This part stands on a suction pad inside its coil spring (34 mm bore) and guides the pad through 15 mm of travel. From the plate it stands on, with x along its cross pin, an acetal block of 15.7 mm in x by 20.7 mm in y slides inside; the 7.95 mm pin is at 29 mm with the spring extended and 14 mm when closed, and its head and clip leave 20.6 mm between them. When closed, a flat steel face lies 38.1 mm above the plate, and the whole pad may rock 5° about the pin. The plate, 2 mm thick, has two openings of 20 x 2.2 mm at y = ±11.5 mm, and a bar 13 mm wide and 6 mm thick lies on the plate, its length along x; a screw from below holds it there, and this part is welded to it from outside. Proof load is 400 N; it is washed with foam, and 800 are made yearly.

A rectangular bore keeps the pad from turning, and 25 x 20 x 2 mm stock tube in 304 has it at 16 x 21 mm, 0.3 mm over the block. Its 20 mm width fits between the pin's head and clip. Sawing and milling do not quite do the rest: such tube is welded, with a seam that can stand proud inside, and 10% on the wall alone moves the bore by 0.4 mm, more than the play. The seam must be dressed flush inside, and the block cut 0.3 mm under the measured bore of each batch of tube.

The rim is 36.8 mm above the plate. With the pad closed and rocked 5°, the rim's edge rises by about 1 mm and still clears the steel face by 0.3 mm.

Two slots, 8.4 mm wide and 22.95 mm long, hold the pin to 15 mm of travel. Their upper ends carry the load on the full walls: 400/(2 x 2 x 7.95) = 13 MPa. Above them 3.8 mm of wall remains.

At the foot, the two walls across y run on as tabs 1.8 mm long, which stand in the plate's openings and set the tube square. A 13.2 x 6 mm notch in each of the other walls takes the bar. Two windows, 9 mm wide and 19 mm high, let water in for washing and run down to the plate, so that it drains from both sides of the bar. With sills 10 mm above the plate, where the slots' lower ends are, about 2 ml would stay in the foot. The windows stop at the plate's upper face, which leaves the tabs whole. Between windows and notches, four corners with 68 mm² of wall remain: 400/68 = 6 MPa.

CAD program (FreeCAD, mm):

```python
"""Guide tube. The ends of its slots stop the travel; its tabs stand in the foot plate (z = 0). Windows and slots let it be washed out, and the windows drain it at the plate."""

import FreeCAD as App
import Part
from FreeCAD import Vector

BEAM = 40
BEAM_Z = 104
PILOT_PLAY = 0.2  # round a pilot that is welded in
SLEEVE_FLOOR_T = 4
SLEEVE_PLAY = 0.8  # of the beam in the sleeve, whose floor is the steel face above this part
PIVOT_Z = 55.5
TRAVEL = 15
GUIDE_W, GUIDE_R = 20, 3
GUIDE_DEPTH, GUIDE_WALL, GUIDE_TAB_H, MOUTH_ROOM = 25, 2, 1.8, 1.3  # rectangular tube 25 x 20 x 2
WINDOW_W, WINDOW_H, WINDOW_R = 9, 19, 3  # from the plate up
PIVOT_D = 8
PIVOT_PLAY = 0.05
PIVOT_SLOT = 8.4
BRIDGE_W = 13
BRIDGE_T = 6
FOOT_T = 2
LIP_H = 15
RIDGE_H = 9.5
SLEEVE_IN = BEAM + SLEEVE_PLAY
SLEEVE_Z = BEAM_Z - SLEEVE_IN / 2 - SLEEVE_FLOOR_T
RIDGE_TOP = LIP_H + RIDGE_H
GUIDE_Z = RIDGE_TOP + FOOT_T
SPRING_FITTED = SLEEVE_Z - GUIDE_Z
GUIDE_LENGTH = SPRING_FITTED - TRAVEL - MOUTH_ROOM
GUIDE_IN_W, GUIDE_IN_DEPTH = GUIDE_W - 2 * GUIDE_WALL, GUIDE_DEPTH - 2 * GUIDE_WALL
PIVOT_R = (PIVOT_D - PIVOT_PLAY) / 2
SLOT_L, SLOT_Z = TRAVEL + 2 * PIVOT_R, PIVOT_Z - TRAVEL / 2 - GUIDE_Z


def centred_box(width, depth, height, z):
    """Box centred on the z axis, from z up."""
    return Part.makeBox(width, depth, height, Vector(-width / 2, -depth / 2, z))


def round_edges(box, radius, axis):
    """Round the edges of a box that run along axis."""
    edges = [e for e in box.Edges if e.tangentAt(e.FirstParameter).cross(axis).Length < 1e-6]
    return box.makeFillet(radius, edges)


X, Y, Z = Vector(1, 0, 0), Vector(0, 1, 0), Vector(0, 0, 1)

height = GUIDE_TAB_H + GUIDE_LENGTH
outside = round_edges(centred_box(GUIDE_W, GUIDE_DEPTH, height, -GUIDE_TAB_H), GUIDE_R, Z)
inside = round_edges(centred_box(GUIDE_IN_W, GUIDE_IN_DEPTH, height, -GUIDE_TAB_H), GUIDE_R - GUIDE_WALL, Z)
tube = outside.cut(inside)

between_tabs = centred_box(2 * GUIDE_W, GUIDE_IN_DEPTH, 2 * GUIDE_TAB_H, -2 * GUIDE_TAB_H)
bridge = centred_box(2 * GUIDE_W, BRIDGE_W + PILOT_PLAY, 2 * BRIDGE_T, -BRIDGE_T)

r = PIVOT_SLOT / 2
low, high = SLOT_Z - SLOT_L / 2, SLOT_Z + SLOT_L / 2
x = -GUIDE_W
a, b = Vector(x, -r, low + r), Vector(x, r, low + r)
c, d = Vector(x, r, high - r), Vector(x, -r, high - r)
slot_wire = Part.Wire([
    Part.Arc(a, Vector(x, 0, low), b).toShape(),
    Part.LineSegment(b, c).toShape(),
    Part.Arc(c, Vector(x, 0, high), d).toShape(),
    Part.LineSegment(d, a).toShape(),
])
slot = Part.Face(slot_wire).extrude(X * (2 * GUIDE_W))

window = round_edges(centred_box(WINDOW_W, 2 * GUIDE_DEPTH, WINDOW_H, 0), WINDOW_R, Y)

for tool in (between_tabs, bridge, slot, window):
    tube = tube.cut(tool)

result = tube.removeSplitter()
Part.show(result)
```
